A robot joint needs a removable lid over its electronics. The joint axis is z, and +x points to the side port.

The housing below is 115 mm across with a 3.5 mm wall. Its rim is a plane that crosses the axis at z = 35.5 and rises 23° toward +x. A foam gasket, 3 mm thick and 3.2 mm wide, lies on it and should be pressed to 2 mm. Four steel posts with M3 threads, 7.3 mm deep, end at z = 55 on a radius of 51 mm, at 45°, 135°, 225° and 315°. Screws are to be flush or sunk.

Inside, wires loop up to z = 66 near the axis and to z = 65 at 47 mm from it on the +x side. Stay below z = 80. People bump into this lid, and it has to keep out splashes and dust. Technicians take it off for service. 12,000 a year.

Twelve thousand a year of a thin, rounded shell is work for injection moulding. I take PC-ABS for its toughness when someone knocks against it, with a 2 mm wall.

The mould parts along the sloping rim. The side wall leans 1.5° and the screw pockets open by 2° a side, so both release. A shallow dome reaches z = 71 on the axis and rises toward the port, where wires still stand at z = 65.

The lid rests on the four posts, not on the foam, so the screws cannot over-press the gasket: its gap is set at 2 mm. Each screw bears on a boss 4.5 mm long at the foot of a pocket 6.6 mm wide. A low-head M3 × 10 then reaches 5.5 mm into its post. The two screws away from the port set the boss's length, as the shell is lower there: on a boss of 5.5 mm, the outer edge of even a low, 2.4 mm head would stand about 0.6 mm above it. On 4.5 mm it lies about 0.4 mm below, and the two screws near the port lie deeper still.

Round the rim a skirt hangs outside the gasket and 0.7 mm past the housing's edge, with 0.25 mm of clearance. Splashes hit the skirt before they reach the foam.

CAD program (CadQuery, mm):

```python
"""Large lid."""

import math
import cadquery as cq


def sin(angle):
    return math.sin(math.radians(angle))


def cos(angle):
    return math.cos(math.radians(angle))


def tan(angle):
    return math.tan(math.radians(angle))


def polar(radius, angle):
    return radius * cos(angle), radius * sin(angle)


CLEARANCE = {3: 3.4}
RIM_SLOPE = 23
GASKET_GAP = 2
R, RIM = 57.5, 35.5  # housing
TOP, CROWN, CROWN_TILT, CORNER, LEAN, BEAD = 71, 480, 0.06, 11, 1.5, 3.2  # lid
POST_R, POST_ANGLES = 51, (45, 135, 225, 315)  # lid screws
LID_WALL, LID_BOSS = 2, 4.5  # walls
PLATE_TOP = 19  # bearing plate
STANDOFF, TOP_STANDOFF, COVER = 25, 10, 1  # the stack over the bearing plate
NOTCH_R, SKIRT, BEAD_OUT = 3.3, GASKET_GAP + 0.7, 1.5  # lid
LID_FOOT = PLATE_TOP + STANDOFF + COVER + TOP_STANDOFF
LID_SEAT = LID_FOOT + LID_BOSS
POSTS = [polar(POST_R, angle) for angle in POST_ANGLES]


def turned(points):
    """A half section of (r, z) corners, revolved about Z."""
    return cq.Workplane("XZ").polyline(points).close().revolve(360, (0, 0, 0), (0, 1, 0))


def sloped(body, slope):
    """The body with its level planes rising toward the port; it stays round as seen along the axis."""
    shear = cq.Matrix([[1, 0, 0, 0], [0, 1, 0, 0], [slope, 0, 1, 0], [0, 0, 0, 1]])
    return cq.Workplane(obj=body.solids().val().transformGeometry(shear))


def lid_radius(z):
    return R - (z - RIM + R * tan(RIM_SLOPE)) * tan(LEAN)


def crown(inset=0):
    """A drafted wall, a round shoulder and a shallow dome that rises toward the port."""
    top = TOP - inset
    drop = R ** 2 / (2 * CROWN)
    edge = (lid_radius(top) - inset, top - drop)
    dome_r = (edge[0] ** 2 + drop ** 2) / (2 * drop)
    halfway = (edge[0] / 2, top - dome_r + math.sqrt(dome_r ** 2 - (edge[0] / 2) ** 2))
    dome = (
        cq.Workplane("XZ")
        .moveTo(0, 0)
        .lineTo(lid_radius(0) - inset, 0)
        .lineTo(*edge)
        .threePointArc(halfway, (0, top))
        .close()
        .revolve(360, (0, 0, 0), (0, 1, 0))
        .edges(cq.selectors.RadiusNthSelector(0))  # the shoulder
        .fillet(CORNER - inset)
    )
    return sloped(dome, CROWN_TILT)


def screw_notches(radius, floor):
    notches = cq.Workplane("XY")
    for angle in POST_ANGLES:
        x, y = polar(POST_R + 6, angle)
        notches = notches.union(
            cq.Workplane("XY", origin=(x, y, floor))
            .slot2D(12 + 2 * radius, 2 * radius, angle)
            .extrude(18, taper=-2)
        )
    return notches


def lid_outside():
    seat = RIM + GASKET_GAP / cos(RIM_SLOPE)
    lip = (R + BEAD_OUT - 0.2, seat + BEAD)
    bead = (
        turned([(0, seat - 4), (R + BEAD_OUT, seat - 4), lip, (R - 3, lip[1] + 1), (0, lip[1] + 1)])
        .edges(cq.selectors.RadiusNthSelector(1))  # the lip
        .fillet(1.2)
    )
    rim_plane = cq.Plane(
        origin=(0, 0, RIM),
        xDir=(cos(RIM_SLOPE), 0, sin(RIM_SLOPE)),
        normal=(-sin(RIM_SLOPE), 0, cos(RIM_SLOPE)),
    )
    above_rim = cq.Workplane(rim_plane).workplane(offset=GASKET_GAP - SKIRT).rect(200, 200).extrude(100)
    return (
        crown()
        .union(sloped(bead, tan(RIM_SLOPE)))
        .intersect(above_rim)
        .cut(screw_notches(NOTCH_R, LID_SEAT))
    )


def lid_inside():
    seat = RIM + GASKET_GAP / cos(RIM_SLOPE)
    mouth = turned([(0, seat - 4), (R + 0.3, seat - 4), (R + 0.2, seat), (0, seat)])
    hole = cq.Solid.makeCone(CLEARANCE[3] / 2 + 0.1, CLEARANCE[3] / 2, LID_BOSS + 1)
    holes = (
        cq.Workplane("XY", origin=(0, 0, LID_SEAT - LID_BOSS - 1))
        .pushPoints(POSTS)
        .eachpoint(lambda loc: hole.moved(loc), True)
    )
    return (
        crown(LID_WALL)
        .cut(screw_notches(NOTCH_R + LID_WALL - 0.2, LID_SEAT - LID_WALL))
        .cut(screw_notches(NOTCH_R, LID_FOOT))
        .union(sloped(mouth, tan(RIM_SLOPE)))
        .union(holes)
    )


result = lid_outside().cut(lid_inside())
```
